One valve station on our hydraulic manifold stays empty until a customer adds another clamp. Please design what closes it until then.

The station's face is ground and follows ISO 4401-03. From its origin, with x along the valve, in mm:
- ports 6.5 to 7 across: P (1.25, -10.4), A (-7.55, 0), T (1.25, 10.4), B (9.95, 0)
- M5 threads, 12 deep: (-20.25, ±15.5) and (20.25, ±16.25)

An O-ring 9.25 x 1.78 seals each port, and its seat belongs in your part. P stands at 60 bar for whole shifts, and at 75 at worst. T carries only return pressure, and A and B are plugged at their other ends. The next station is 57 mm away across the valve, and its valve is 46 mm wide. Two hundred are needed a year, one for each unit.

Only P pushes hard: 7.5 MPa on a 12.8 mm seat is 0.97 kN, shared by four M5 screws. I use a plain plate of C45, 65 x 46 x 12 mm. Taken as a beam over the 40.5 mm between the screws, it bends with 9.8 N m. With 10.65 mm left above the seats that is 11 MPa. The 12 mm also lets an M5 x 20 screw reach 8 mm into the manifold.

Each seat is 1.35 mm deep, which squeezes the 1.78 mm ring by 24%. Nothing is drilled on from the seats, so all four ports end there.

The plate needs no locating pin. The screw rows are 31 and 32.5 mm wide, so on a plate turned end for end each hole is 0.75 mm off, and the 5.5 mm holes give only 0.25.

Seats and outline are milled in one set-up. The sealing side is then ground, and the plate blackened.

CAD program (build123d, mm):

```python
"""Blanking plate. Shuts the spare station."""

from build123d import *

CLEAR = {3: 3.4, 4: 4.5, 5: 5.5, 6: 6.6, 8: 9, 10: 11, 16: 17}
NG6_PORTS = {"P": (1.25, -10.4), "A": (-7.55, 0), "T": (1.25, 10.4), "B": (9.95, 0)}  # ISO 4401-03, x along the spool
NG6_BOLTS = [(-20.25, 15.5), (20.25, 16.25), (20.25, -16.25), (-20.25, -15.5)]
NG6_W = 46
O_RING_SEAT = (12.8, 1.35)
END_PLATE_T = 12
END_PLATE_CHAMFER = 0.5
VALVE_L = 65
LOW = (Align.CENTER, Align.CENTER, Align.MIN)
CUT = Mode.SUBTRACT


def holes(d, places, z0, z1):
    with Locations(*[(x, y, z0) for x, y in places]):
        Cylinder(d / 2, z1 - z0, align=LOW, mode=CUT)


def ng6_face(h):
    """Screw holes and O-ring seats."""
    holes(CLEAR[5], NG6_BOLTS, 0, h)
    holes(O_RING_SEAT[0], NG6_PORTS.values(), 0, O_RING_SEAT[1])


with BuildPart() as plate:
    Box(VALVE_L, NG6_W, END_PLATE_T, align=LOW)
    ends = plate.edges().group_by(Axis.Z)
    chamfer(ends[0] + ends[-1], END_PLATE_CHAMFER)
    ng6_face(END_PLATE_T)

result = plate.part
```
